The mains plug of a laboratory cabinet is pushed in by hand at the top of its back, through a panel that also holds up the lid's rear edge. With x from the cabinet's middle, y from its front face and z from the ground, the panel joins two shell flanges that end at y 580, 606 mm apart and 650 mm over their outsides; the rear cover ends at z 1,249.5, the lid lies at z 1,319.1 and its skirt hangs down behind from y 581.2. A snap-in C14 inlet with a 47.1 x 27.1 mm body sits at x -210, z 1,286, its catches 1.1 mm behind its rim, and cables drop in front of the panel, behind a deck that ends at y 540.8; 1,000 panels a year, in dry room air.

A plain strip across a gap of 606 mm would bend each time someone pushes the plug in. I therefore fold the panel to a channel, from laser-cut 0.91 mm DC01, weld it to the shell and powder coat it.

Both long edges turn inward 15 mm. They stiffen the strip against the plug, and the upper one lies at z 1,319.1 and carries the lid. At 15 mm deep they still leave 25 mm to the deck for the cables. The flanges are 604 mm long and fit between the shell's with 1 mm at each end. The face itself is 646 mm wide and so overlaps the shell by 20 mm on each side, for spot welds.

The inlet's cut-out is 47.5 x 27.5 mm, 0.2 mm clear all round, or about 0.13 mm once its edges are coated. The sheet and its coat have to be thinner than the inlet's 1.1 mm catch depth. Bare, 0.91 mm leaves 0.19 mm, but powder adds 0.06 to 0.08 mm on each face and would leave only 0.03 to 0.07 mm, which a sheet at the thick end of its tolerance can use up. The inner face is therefore masked in a band 5 mm wide round the cut-out before coating, which leaves 0.11 to 0.13 mm for the inlet to snap home.

The part in OpenSCAD (millimetres):

```openscad
// Inlet panel, lying on its outer face: x from the cabinet's middle, y up from the panel's lower edge
// (1250 above the ground), z inward from its outer face (580.91 behind the cabinet's front face).

$fn = 96;

T = 0.91;
W = 650;
H = 1320;
TOP = H - T;
FLANGE = 22;
LIP = 15;
COVER_TOP = 1250;
INLET_AT = [-210, 1286];
INLET_CUT = [47.5, 27.5];

h = TOP - COVER_TOP;
eps = 0.01;

// Space within the folded sheet's outside, inset from it, with its lower corners round
module trough(inset) {
    offset(r = 2 * T - inset)
        offset(delta = -2 * T)
            square([h, 2 * LIP]);
}

// Sheet folded up along both long edges, centred over a span along x
module fold(span) {
    rotate([90, 0, 90])
        linear_extrude(height = span, center = true)
            intersection() {
                difference() {
                    trough(0);
                    trough(T);
                }
                square([h, LIP]);
            }
}

difference() {
    union() {
        fold(W - 2 * FLANGE - 2);  // its flanges take the plug's push and carry the lid
        translate([-(W - 4) / 2, 2 * T, 0])
            cube([W - 4, h - 4 * T, T]);
    }
    // takes a snap-in IEC 60320 C14 inlet
    translate([INLET_AT[0], INLET_AT[1] - COVER_TOP, -eps])
        linear_extrude(height = T + 2 * eps)
            square(INLET_CUT, center = true);
}
```
